The lower front skin of a drone's fuselage holds a camera and a range finder, and closes round two arm stubs that are already fitted.

Datum: centre plane, front face, underside of the lower deck; figures run sideways, aft and up.

- Two M3 screws from below into the deck: ±21, 31 aft.
- The arm roots' four M4 screws have their heads under the deck, 7.6 mm wide and 2.2 mm high: ±50, 42 aft, and ±40, 48.5 aft.
- Stub axes pass ±85, 17 aft, 46.5 up, pointing outward and 35° forward. Necks are 24 mm, with one 31 mm collar at that point. Each stub's cover needs two 2.2 mm tapping screws, 8 mm inboard of that point, 18 mm either side of the axis, entering at 20 mm above it.
- Camera: 22 mm square body, 49.5 up, screws at 37 × 27 mm.
- Range finder: 32 × 10 mm body, 6.5 up; ears seat 5 mm ahead of the face, screws 62 mm apart.
- The side skins begin 67 aft, where the body is 153 mm wide.
- A removable hood meets it 89.5 up and hooks under its front edge.
- 150 a year, outdoors.

With the stubs in place, this skin can only come on from ahead. The opening for each stub is therefore a notch, open to the rear and 33 mm high: 3 mm clear above the neck and 6 mm below it.

Camera bosses, range finder posts and cover tabs point in different directions. A mould would need side pieces for them, so I print the whole in PA12, with a 1.5 mm wall. The tapping screws cut their own threads in 1.7 mm holes.

- Four bosses behind the face take the camera, whose body passes a 23 mm square hole.
- A pad and two posts carry the range finder out to its seat.
- Two tabs on each flank reach under the stub's cover.
- Pads on the floor fill the gap to the deck, so the M3 screws do not bend the skin.
- A ledge 2 mm thick runs round the top edge. The hood hooks under it in front, and it stiffens the open flanks.

Two things set the shape of the tabs and of the skin that holds them:

- The aft tabs pass over the collars as the skin slides on. At 4.5 mm thick throughout, their undersides would lie 15.5 mm above the axis, just the collar's radius, so nothing would be left to clear it. Over their outer 18 mm they are therefore 3 mm thick, which leaves 1.5 mm.
- A notch with 6 mm above the neck too would leave only the top 2 mm of the aft tabs' 4.5 mm roots on the skin. A 20 N push on the screwdriver, 27 mm out, would bend these 6.5 × 2 mm at 125 MPa; PA12 bears about 48. The notch's top edge therefore lies 15 mm above the axis. The whole root then bends at 25 MPa, and the thinner end at 30. The collar's top is higher, but passes outboard of the skin, which reaches only 76 mm from the centre plane; there the collar stands less than 10 mm above the axis. From the notch's edge up to 24 mm, and 6 mm to either side of each tab, the skin is thickened inward to 3 mm. Even then the skin above the notch is a strip 28 mm high, free behind and, until the hood is on, above. The same push twists it with 540 N mm, and the screw sinks several millimetres. So the screws first cut their threads at the bench, with each tab backed from below; on the aircraft they then need only a light push.

The part in CadQuery (millimetres):

```python
"""Nose. Drawn in the aircraft's frame: +x is left, -y ahead, +z up; the brief's datum lies at (0, -186, 313.48)."""

from math import cos, radians, sin
import cadquery as cq

SIDES = (1, -1)  # left, right
WALL = 1.5
BELLY = 311
PARTING = 393
TOP = 405
NOSE_Y, NOSE_HALF, FLANK = -186, 34, 82
PLAN = [(NOSE_HALF, NOSE_Y), (FLANK, -110), (FLANK, 57)]
NOSE_SEAM = -119
CHEVRON = [(76, NOSE_SEAM), (41, -68)]  # the nose's rear edge on top
CHIN_Y, CHIN_Z = -165, 331
HOOD_Z = 403
HOOD_HOOK_X = 28
LEDGE = (3, 2)
CAMERA_Z, CAMERA_SCREWS = 363, (37, 27)
RANGER_Z, RANGER_Y, RANGER_SCREWS, RANGER_EAR = 320, -188, 62, 3
COVER_SCREW_BACK, COVER_SCREW_SIDE, COVER_HALF_HEIGHT = 8, 18, 21.5
DECK_T = 1.52
FLOOR = 315
LOWER_DECK = FLOOR - DECK_T
NOSE_POSTS = [(s * 21, -155) for s in SIDES]
ARM_Z, SWEEP = 360, 35
COVER_FACE = (85, -169)  # where the stub leaves its cover
NECK_D = 24
NOTCH_TOP, BACKING_TOP = 15, 24  # above the stub's axis


def both_sides(half):
    """A closed outline from its left half."""
    return [*half, *[(-x, y) for x, y in reversed(half)]]


def prism(points, bottom, top, inset=0.0):
    outline = cq.Workplane("XY", origin=(0, 0, bottom)).polyline(points).close()
    if inset:
        outline = outline.offset2D(-inset, "intersection")
    return outline.extrude(top - bottom)


def face_frame(height):
    """A workplane at the left stub's cover face, x along the stub, at a height above its axis."""
    heading = radians(-SWEEP)
    return cq.Workplane(
        cq.Plane(origin=(*COVER_FACE, ARM_Z + height), xDir=(cos(heading), sin(heading), 0), normal=(0, 0, 1))
    )


def hull(inset=0.0):
    """The body below the top deck."""
    rear = PLAN[-1][1]
    profile = (
        cq.Workplane("YZ")
        .polyline([(CHIN_Y, BELLY), (rear, BELLY), (rear, TOP), (NOSE_Y, TOP), (NOSE_Y, CHIN_Z)])
        .close()
    )
    if inset:
        profile = profile.offset2D(-inset, "intersection")
    return prism(both_sides(PLAN), BELLY, TOP, inset).intersect(profile.extrude(100, both=True))


def nose_zone():
    """What belongs to the nose: all before its seam, and on top up to the chevron."""
    return prism(both_sides([(110, -220), (110, NOSE_SEAM)]), 280, HOOD_Z).union(
        prism(both_sides([(CHEVRON[0][0], -200), *CHEVRON]), PARTING, HOOD_Z)
    )


def ranger_drill(d, depth):
    return (
        cq.Workplane("XZ", origin=(0, RANGER_Y - RANGER_EAR, RANGER_Z))
        .pushPoints([(s * RANGER_SCREWS / 2, 0) for s in SIDES])
        .circle(d / 2)
        .extrude(-depth)
    )


def cover_tabs():
    """Two tabs on the left wall that reach under the stub cover's top and take its screws."""
    tabs = (
        face_frame(COVER_HALF_HEIGHT - WALL)
        .pushPoints([(-COVER_SCREW_BACK - 20, s * COVER_SCREW_SIDE) for s in SIDES])
        .slot2D(40 + 6.5, 6.5)
        .extrude(-4.5)
        .cut(hull(WALL / 2))
    )
    # the aft tab's outer 18 mm pass over the stub's collar
    collar = (
        face_frame(COVER_HALF_HEIGHT - WALL - 3)
        .center(-COVER_SCREW_BACK - 14.75 + 20 / 2, COVER_SCREW_SIDE)
        .rect(20, 8)
        .extrude(-3)
    )
    # the screws cut their threads at the bench, with the tab backed from below
    screws = (
        face_frame(COVER_HALF_HEIGHT)
        .pushPoints([(-COVER_SCREW_BACK, s * COVER_SCREW_SIDE) for s in SIDES])
        .circle(0.85)
        .extrude(6, both=True)
    )
    return tabs.cut(collar).cut(screws)


def tab_backing():
    """Thickens the left skin inward behind the tabs, from the notch's edge up."""
    return (
        face_frame(NOTCH_TOP)
        .pushPoints([(-36, s * COVER_SCREW_SIDE) for s in SIDES])
        .rect(12, 18.5)
        .extrude(BACKING_TOP - NOTCH_TOP)
        .intersect(hull(WALL / 2))
        .cut(hull(2 * WALL))
    )


def nose_shell():
    # pad and two posts for the range finder
    pad = cq.Workplane("XY", origin=(0, RANGER_Y + 14, RANGER_Z)).box(40, 28, 2 * (RANGER_Z - BELLY))
    return hull().union(pad).union(ranger_drill(8, 26)).cut(hull(WALL)).intersect(nose_zone())


def nose_rim():
    """A ledge for the hood's hooks, which runs on along both flanks and stiffens them"""
    front, beside = NOSE_Y + WALL + LEDGE[0], HOOD_HOOK_X + 3.7
    opening = [(beside, front), (beside, front + 8.5), (70, NOSE_SEAM), (110, NOSE_SEAM), (110, 200)]
    return prism(both_sides(PLAN), HOOD_Z - LEDGE[1], HOOD_Z, WALL / 2).cut(
        prism(both_sides(opening), PARTING, TOP)
    )


part = nose_shell().union(nose_rim())

# pads under the deck
part = part.union(
    cq.Workplane("XY", origin=(0, 0, LOWER_DECK)).pushPoints(NOSE_POSTS).circle(5).extrude(-WALL)
)
part = part.cut(
    cq.Workplane("XY", origin=(0, 0, BELLY)).pushPoints(NOSE_POSTS).circle(1.7).extrude(3, both=True)
)

# notches for the stubs, open to the rear
part = part.cut(
    cq.Workplane("XY", origin=(0, 0, ARM_Z + NOTCH_TOP))
    .pushPoints([(s * 70, -150) for s in SIDES])
    .rect(45, 70)
    .extrude(-(NOTCH_TOP + NECK_D / 2 + 6))
)

# the floor clears the arm roots' screws
part = part.cut(
    cq.Workplane("XY", origin=(0, 0, BELLY))
    .pushPoints([(s * 45, -129) for s in SIDES])
    .box(20, 40, 2 * WALL + 0.2)
)

tabs = cover_tabs()
backing = tab_backing()
part = part.union(tabs).union(tabs.mirror("YZ"))
part = part.union(backing).union(backing.mirror("YZ"))

# bosses behind the camera
part = part.union(
    cq.Workplane("XZ", origin=(0, NOSE_Y + 1, CAMERA_Z)).rarray(*CAMERA_SCREWS, 2, 2).circle(3).extrude(-4.5)
)
front = cq.Workplane("XZ", origin=(0, NOSE_Y, CAMERA_Z))
part = part.cut(front.rect(23, 23).extrude(-8).edges("|Y").fillet(2))
part = part.cut(front.rarray(*CAMERA_SCREWS, 2, 2).circle(0.85).extrude(-8))

part = part.cut(
    cq.Workplane("XZ", origin=(0, RANGER_Y, RANGER_Z)).rect(36, 13).extrude(-20).edges("|Y").fillet(2)
)
part = part.cut(ranger_drill(1.7, 6))

result = part
```
